Job: hide the neck of a reception robot and keep fingers out while the head moves. Heights run from the top face of the fixed neck housing, on the turning axis.

- Housing: 54 mm barrel below 0, with M3 threads in its top face on a 20 mm radius, at left, right and front.
- Through the middle turns a 23 mm spindle. Its 54 mm flange starts at +5.
- A 6 mm stop pin hangs from the flange at 21 mm radius and swings 50 degrees each way from the rear.
- Nod axis at +57. Below it, the joint's parts inside the head stay within 61 mm of its middle. The rim of the head's opening runs 71.5 to 74.5 mm from it, at 51 degrees from plumb in front, 55 behind and 60 at the sides, and nods 17 degrees each way.
- The torso's top is a dome with a 63 mm opening, whose edge lies at -13 at the sides, -15 behind and -18 in front.

It bears no load but touch. Indoors; 1,000 a year.

The gap stays narrow at every nod only if the collar is a ball about the nod axis, so the upper part is a bowl of 70 mm outer radius. Its rim must still stand behind the head's edge at full nod, which is 55 + 17 = 72 degrees from plumb. I end it 21 mm below the axis, just beyond that.

A 60 mm stem carries the bowl down to -25, which is 7 mm below the edge of the torso's opening in front and 12 mm at the sides, so that no slit shows there. Inside, a 2.5 mm web lies on the housing and takes three M3 screws. Under the turning flange there are only 5 mm, so low button heads are needed. The web has a 28 mm hole for the spindle and a curved slot 8 mm wide, 1 mm clear of the stop pin on each side.

Injection-moulded ABS suits this thin, round shape. The stem's faces have a slight draft, and the rim has a short upright land where the gate can sit out of sight.

The model, in CadQuery:

```python
"""Neck collar. A bowl about the nod axis fills the head's opening at every angle; its stem hides the neck housing, on which its web lies.
Here z runs from the floor: the housing's top face, 0 in the brief, is at z = 1283. The front looks to -y."""

from math import cos, radians, sin
import cadquery as cq

THIN = 2.5
CLEAR = {2.2: 2.4, 2.5: 2.9, 2.9: 3.4, 3: 3.4, 4: 4.5, 5: 5.5, 6: 6.6}  # ISO 273 holes
NOD_Z, COLLAR_R, COLLAR_BALL, COLLAR_Z = 1340, 30, 70, (1258, 1319)
COLLAR_RIM = 66.3  # an upright land takes the gate
TURN_RANGE = 45
OVERRUN = 5
NECK_TOP, NECK_PIN_R = 1283, 21
COLLAR_SCREWS = [(-20, 0), (0, -20), (20, 0)]
NECK_PIN_D = 6


def level(z):
    return cq.Workplane("XY", origin=(0, 0, z))


def below(ball, r):
    """The profile point at radius r on the lower half of a ball about the nod axis."""
    return r, NOD_Z - (ball**2 - r**2) ** 0.5


def blend(low, high, ball, reach):
    """The fillet between the stem's wall and a ball: its points on the wall, in the middle and on the ball.
    Its centre lies at reach from the nod axis."""
    nod, low, high = cq.Vector(0, NOD_Z), cq.Vector(*low), cq.Vector(*high)
    radius = abs(reach - ball)
    up = (high - low).normalized()
    start = low + up.cross(cq.Vector(0, 0, 1)) * radius
    arm = start - nod
    rise = -arm.dot(up) - (arm.dot(up) ** 2 - arm.dot(arm) + reach**2) ** 0.5
    centre = start + up * rise
    on_wall = low + up * rise
    on_ball = nod + (centre - nod).normalized() * ball
    middle = centre + (on_wall + on_ball - centre * 2).normalized() * radius
    return [(p.x, p.y) for p in (on_wall, middle, on_ball)]


def stop_slot(z, radius, middle, sweep, width, depth):
    """The curved slot in which a stop pin runs."""
    def at(r, angle, along=0):
        a = radians(angle)
        return r * cos(a) - along * sin(a), r * sin(a) + along * cos(a)

    start, end = middle - sweep / 2, middle + sweep / 2
    inside, outside = radius - width / 2, radius + width / 2
    return (
        level(z)
        .moveTo(*at(outside, start))
        .threePointArc(at(outside, middle), at(outside, end))
        .threePointArc(at(radius, end, width / 2), at(inside, end))
        .threePointArc(at(inside, middle), at(inside, start))
        .threePointArc(at(radius, start, -width / 2), at(outside, start))
        .close()
        .extrude(-depth)
    )


EDGE = 0.4  # chamfer on the housing's top edge

inner, draft = COLLAR_R - THIN, 0.3
ball_inner = COLLAR_BALL - THIN
middle_r = (COLLAR_R + COLLAR_RIM) / 2
lip = (ball_inner**2 - (NOD_Z - COLLAR_Z[1]) ** 2) ** 0.5
throat = below(COLLAR_BALL - THIN / 2, COLLAR_R)
foot, top = (COLLAR_R - draft, COLLAR_Z[0]), (COLLAR_R - draft, NECK_TOP + THIN)
under = blend(foot, throat, COLLAR_BALL, COLLAR_BALL + THIN / 2)
over = blend(throat, top, ball_inner, ball_inner - THIN / 2)

collar = (
    cq.Workplane("YZ")
    .moveTo(14, NECK_TOP)
    .lineTo(inner, NECK_TOP)
    .lineTo(inner + draft, COLLAR_Z[0])
    .lineTo(*foot)
    .lineTo(*under[0])
    .threePointArc(under[1], under[2])
    .threePointArc(below(COLLAR_BALL, middle_r), below(COLLAR_BALL, COLLAR_RIM))
    .lineTo(COLLAR_RIM, COLLAR_Z[1])
    .lineTo(lip, COLLAR_Z[1])
    .threePointArc(below(ball_inner, middle_r), over[2])
    .threePointArc(over[1], over[0])
    .lineTo(*top)
    .lineTo(14, NECK_TOP + THIN)
    .close()
    .revolve(360, (0, 0, 0), (0, 1, 0))
    .edges("%CIRCLE")
    .filter(lambda e: abs(e.radius() - inner) < 0.01)
    .fillet(2 * EDGE)  # clears the housing's chamfer
    .cut(level(NECK_TOP).pushPoints(COLLAR_SCREWS).circle(CLEAR[3] / 2).extrude(THIN))
    .cut(stop_slot(NECK_TOP + THIN, NECK_PIN_R, 90, 2 * (TURN_RANGE + OVERRUN), NECK_PIN_D + 2, THIN))
)

result = collar
```
